Inner half of a spraying drone's arm, six around one centre at 60 degrees. Distances run from that centre along the arm.
- Held between two flat plates 44 mm apart; the upper reaches out to 130 mm, the lower to 139 mm. M4 screws pass each plate at 78, 98 and 118 mm, 14 mm either side of the arm's axis.
- Tapped plates, 50 x 37 x 6 mm, lie inside against the upper and lower walls, centred at 98 mm.
- The outer end enters a hinge socket of 35.2 mm bore, from 340 to 377 mm. It is bonded there, and a 5 mm bolt crosses it horizontally at 364 mm.
- Plugs fill the centre out to 64 mm.
- Two 4.2 mm power leads and a signal lead run inside.
- Load: a rotor at 815 mm pulls up with 150 N.
- Outdoors, pesticide mist. 1,800 a year.

The plates want a wide flat box and the hinge wants a round spigot. One hollow casting in A356 makes both without a joint, and 1,800 a year carry the wax tool.

The box is 58 x 44 mm from 68 to 148 mm. It flares into a 37 mm tube by 210 mm, with walls of 2 mm. The tube's inner end is the worst place: 150 N x 605 mm = 91 N m on 1,830 mm³ gives 50 MPa.

The inside never widens toward the hinge: 54 x 40 mm in the box, 33 mm in the tube, 31 mm in the spigot. One long core therefore draws out of the inner end, and the leads meet no step that faces them.

The spigot is turned to 35 mm, which leaves 0.1 mm all round for adhesive. The cross bolt's 5.3 mm hole lies level with the axis, where lift bends the tube least.

The part in build123d (millimetres):

```python
"""Arm root."""

import functools
import math
from build123d import *

def sin(a):
    return math.sin(math.radians(a))


def cos(a):
    return math.cos(math.radians(a))


HINGE_R = 420
M4_CLEAR = 4.5
ROOT_W, ROOT_H, ROOT_D, ROOT_WALL = 58, 44, 37, 2
ROOT_IN, FLARE_FROM, FLARE_TO, ROOT_STEP, ROOT_END = 68, 148, 210, 340, 377
ROOT_SCREW_X, ROOT_SCREWS = 98, [(x, y) for x in (-20, 0, 20) for y in (-14, 14)]  # 18 kN on an all-metal stack, against 2.3 kN of shear
TUBE_D = 35
FORK_L = HINGE_R - ROOT_STEP
CROSS_BOLT_IN = 24
CROSS_BOLT_HOLE = 5.3
FORK_BOLT_X = CROSS_BOLT_IN - FORK_L
Y = Vector(0, 1, 0)
Z = Vector(0, 0, 1)


def peg(at, way, d, length, mode=Mode.ADD):
    add(Solid.make_cylinder(d / 2, length, Plane(origin=at, z_dir=way)), mode=mode)


def bore(at, way, d, depth):
    peg(at, way, d, depth, Mode.SUBTRACT)


def cross_hole(at, way, d, length):
    bore(Vector(at) - way * length / 2, way, d, length)


def turn(profile, axis=Axis.Z, mode=Mode.ADD):
    """Revolves a profile of (diameter, place along the axis)."""
    points = [(d / 2, 0, s) if axis == Axis.Z else (s, -d / 2, 0) for d, s in profile]
    revolve(Face(Wire.make_polygon(points)), axis, mode=mode)


def root_section(x, width, height, d, roundness):
    """A section of the arm root, between its box with barrelled sides (roundness 0) and its round end (1)."""
    a, b = width / 2, height / 2
    box = [(a, 0), (a - 1, b - 5), (a - 2.7, b - 1.4), (a - 6, b), (0, b)]
    quarter = [(y + (d / 2 * cos(t) - y) * roundness, z + (d / 2 * sin(t) - z) * roundness) for (y, z), t in zip(box, (0, 30, 42, 54, 90))]
    half = quarter + [(-y, z) for y, z in quarter[3:0:-1]]
    ring = [(x, y, z) for y, z in half] + [(x, -y, -z) for y, z in half]
    spans = [(ring[k], ring[(k + 1) % 16], ring[(k + 2) % 16]) for k in range(1, 16, 2)]
    return Face(Wire([Edge.make_line(p, r) if abs(p[2] - q[2]) < 1e-6 else Edge.make_three_point_arc(p, q, r) for p, q, r in spans]))


def root_flare(wall, d):
    return [root_section(FLARE_FROM + (FLARE_TO - FLARE_FROM) * k / 5, ROOT_W - 2 * wall, ROOT_H - 2 * wall, d, 1 - (1 - k / 5) ** 2) for k in range(6)]


@functools.cache
def root_body():
    with BuildPart(mode=Mode.PRIVATE) as body:
        extrude(root_section(ROOT_IN, ROOT_W, ROOT_H, ROOT_D, 0), FLARE_FROM - ROOT_IN, dir=(1, 0, 0))
        loft(root_flare(0, ROOT_D))
        extrude(root_section(FLARE_TO, ROOT_W, ROOT_H, ROOT_D, 1), ROOT_STEP - FLARE_TO, dir=(1, 0, 0))
        extrude(Face(Wire.make_circle(TUBE_D / 2, Plane.YZ.offset(ROOT_STEP))), ROOT_END - ROOT_STEP, dir=(1, 0, 0))
    return body.part


@functools.cache
def root_room(past=1):
    """The bore of the arm root, which narrows before the spigot."""
    neck, spigot = ROOT_D - 2 * ROOT_WALL, TUBE_D - 2 * ROOT_WALL
    flare = root_flare(ROOT_WALL, neck)
    with BuildPart(mode=Mode.PRIVATE) as room:
        extrude(flare[0], FLARE_FROM - ROOT_IN + past, dir=(-1, 0, 0))
        loft(flare)
        extrude(flare[-1], ROOT_STEP - 12 - FLARE_TO, dir=(1, 0, 0))
        turn([(0, ROOT_STEP - 12), (neck, ROOT_STEP - 12), (spigot, ROOT_STEP - 4), (spigot, ROOT_END + 8), (0, ROOT_END + 8)], Axis.X)
    return room.part


with BuildPart() as root:
    add(root_body())
    add(root_room(), mode=Mode.SUBTRACT)
    for x, y in ROOT_SCREWS:
        cross_hole((ROOT_SCREW_X + x, y, 0), Z, M4_CLEAR, 2 * ROOT_H)
    cross_hole((HINGE_R + FORK_BOLT_X, 0, 0), Y, CROSS_BOLT_HOLE, ROOT_W)

result = root.part
```
